The last gear of a cleaning robot's wheel drive turns the wheel and carries its load. Datum: the gear's inner face on its axis, z towards the wheel, in mm.

- Mate: a 12-tooth gear of module 0.5, profile shift +0.35, 11.75 away. The ratio is 35 to 12, and the teeth have z 0 to 2.6. The mate is in one piece with a larger gear, 18.15 across, which turns at z -3.4 to -0.8 and leaves the inner journal a radius of 2.67 there.
- Bearings: plain ABS bores, 4.35 across at z -7.1 to -3.9 and 7.2 across at z 4.0 to 11.1.
- The wheel's hub covers z 11.3 to 16.3. Its socket is 6.8 across and 5.5 between two flats at the bottom. A 2.6 x 8 tapping screw holds it, with the head's seat at z 17.9 and the point at z 9.9. The wheel's middle is at z 14.1, and it must come off for service.
- Torque: 25 mN·m running, 80 stalled, at up to 83 rpm.
- Wheel load: up to 104 N when someone leans on the robot.
- Greased, some dust.
- 400,000 are needed a year.

Gear and shaft are one moulding, so no joint between them has to carry the torque. Acetal runs well against ABS and other acetal gears. The 35 teeth have a shift of -0.35, which suits the mate at the given distance. At stall they carry 80 / 8.75 = 9.1 N, about 23 MPa with a form factor of 0.3.

The shaft is 7 mm in the outer bore and 4.1 mm in the inner one. A 9 mm collar keeps the teeth off the bearing's face. At the outer end two flats, 5.4 mm apart, drive the hub, so the screw in the cored end only holds the wheel on. The wheel's load bends the inner journal hardest, with 104 x 3 / 16.5 x 5.4 / 7.4 = 14 MPa at its root.

Both ends are cored, which keeps the walls thin enough to cool evenly. In the mould the outer shaft and the collar lie in one half, and the teeth and the inner journal in the other.

CAD program (build123d, mm):

```python
"""Wheel gear."""

from functools import cache
from math import acos, cos, pi, radians, sin, tan
from build123d import *

SIDES = (-1, 1)  # left, right
DRAFT, CORE_DRAFT = 1, 0.7
PILOT = 2.1
MODULE, SHIFT, BACKLASH = 0.5, 0.35, 0.1
GEAR_N = 35
GEAR_FACE = 2.6
FIRST_GEAR = 3.2
GEAR_STEP = 3.4
JOURNAL = 4.1
SHAFT_D = 7
SHAFT_FLATS = 5.4
COLLAR_D = 9
COLLAR_H = 1.2
DRIVE_L = 5
WHEEL_X = 95
MODULE_X = 67.5
WHEEL_WEB_Z = 2.2
WHEEL_SHAFT_END = WHEEL_X + WHEEL_WEB_Z - MODULE_X


def lean(height, angle=DRAFT):
    return abs(height) * tan(radians(angle))


def drafted(outline, root, tip, angle=DRAFT):
    """An outline raised or hung from level root, narrowing towards level tip."""
    with BuildPart() as feature:
        way = 1 if tip > root else -1
        extrude(outline, amount=abs(tip - root), dir=(0, 0, way))
        draft([face for face in feature.faces() if abs(face.normal_at().Z) < 0.5], Plane((0, 0, 0), z_dir=(0, 0, way)), angle)
    return feature.part.moved(Pos(0, 0, root))


def block(x, y, root, tip, w, l, r=0, angle=DRAFT):
    """A drafted pad, rib or pocket that is w by l at its tip, with corners r."""
    more = lean(tip - root, angle)
    with BuildSketch() as outline, Locations((x, y)):
        if not r:
            Rectangle(w + 2 * more, l + 2 * more)
        elif 2 * r < min(w, l):
            RectangleRounded(w + 2 * more, l + 2 * more, r + more)
        else:
            SlotOverall(max(w, l) + 2 * more, min(w, l) + 2 * more, rotation=0 if w > l else 90)
    return drafted(outline.sketch, root, tip, angle)


def post(x, y, root, tip, d, angle=CORE_DRAFT):
    """A drafted boss or cored hole that is d across at its tip."""
    radii = [d / 2 + lean(tip - root, angle), d / 2]
    return Solid.make_cone(*(radii if tip > root else radii[::-1]), abs(tip - root), Plane((x, y, min(root, tip))))


def taper(x, y, root, tip, d):
    """A drafted journal or bore that is d across at its middle."""
    return post(x, y, root, tip, d - lean(tip - root, CORE_DRAFT))


def cut(*tools):
    add(list(tools), mode=Mode.SUBTRACT)


def gear_level(stage):
    return FIRST_GEAR + (stage - 1) * GEAR_STEP


@cache
def teeth(count, shift):
    """Outline of a 20 degree involute spur gear, with a tooth on +x."""
    pitch, pressure = MODULE * count / 2, radians(20)
    base, root, tip = pitch * cos(pressure), pitch + MODULE * (shift - 1.25), pitch + MODULE * (shift + 1)
    thickness = MODULE * (pi / 2 + 2 * shift * tan(pressure)) - BACKLASH / 2

    def flank(r, hand):
        slope = acos(min(base / r, 1))
        a = hand * (thickness / (2 * pitch) + tan(pressure) - pressure - tan(slope) + slope)
        return r * cos(a), r * sin(a)

    with BuildSketch() as tooth:
        with BuildLine():
            for hand in SIDES:
                ThreePointArc(*[flank(r, hand) for r in (base, (base + tip) / 2, tip)])
            Line(flank(tip, -1), flank(tip, 1))
            Polyline(flank(base, 1), flank(root - 0.3, 1), flank(root - 0.3, -1), flank(base, -1))
        make_face()
    with BuildSketch() as outline:
        Circle(root)
        with PolarLocations(0, count):
            add(tooth.sketch)
    return outline.sketch


def double_flat(root, tip, more=0):
    """The shaft end with two flats that drives the wheel."""
    with BuildPart() as end:
        add(post(0, 0, root, tip, SHAFT_D - 0.3 + more))
        add(block(0, 0, root, tip, 10, SHAFT_FLATS + more, angle=CORE_DRAFT), mode=Mode.INTERSECT)
    return end.part


count = GEAR_N
end = WHEEL_SHAFT_END - gear_level(4)

with BuildPart() as gear:
    extrude(teeth(count, -SHIFT), amount=GEAR_FACE, dir=(0, 0, 1))
    collar = GEAR_FACE + COLLAR_H
    add([post(0, 0, 0, -2 * GEAR_STEP, JOURNAL), post(0, 0, GEAR_FACE, collar, COLLAR_D, 10), taper(0, 0, collar, end - DRIVE_L, SHAFT_D), double_flat(end - DRIVE_L, end)])
    chamfer(gear.edges().group_by(Axis.Z)[0], 0.3)
    cut(taper(0, 0, end, collar, PILOT - 0.05), post(0, 0, -2 * GEAR_STEP, GEAR_FACE, 1.8))

result = gear.part
```
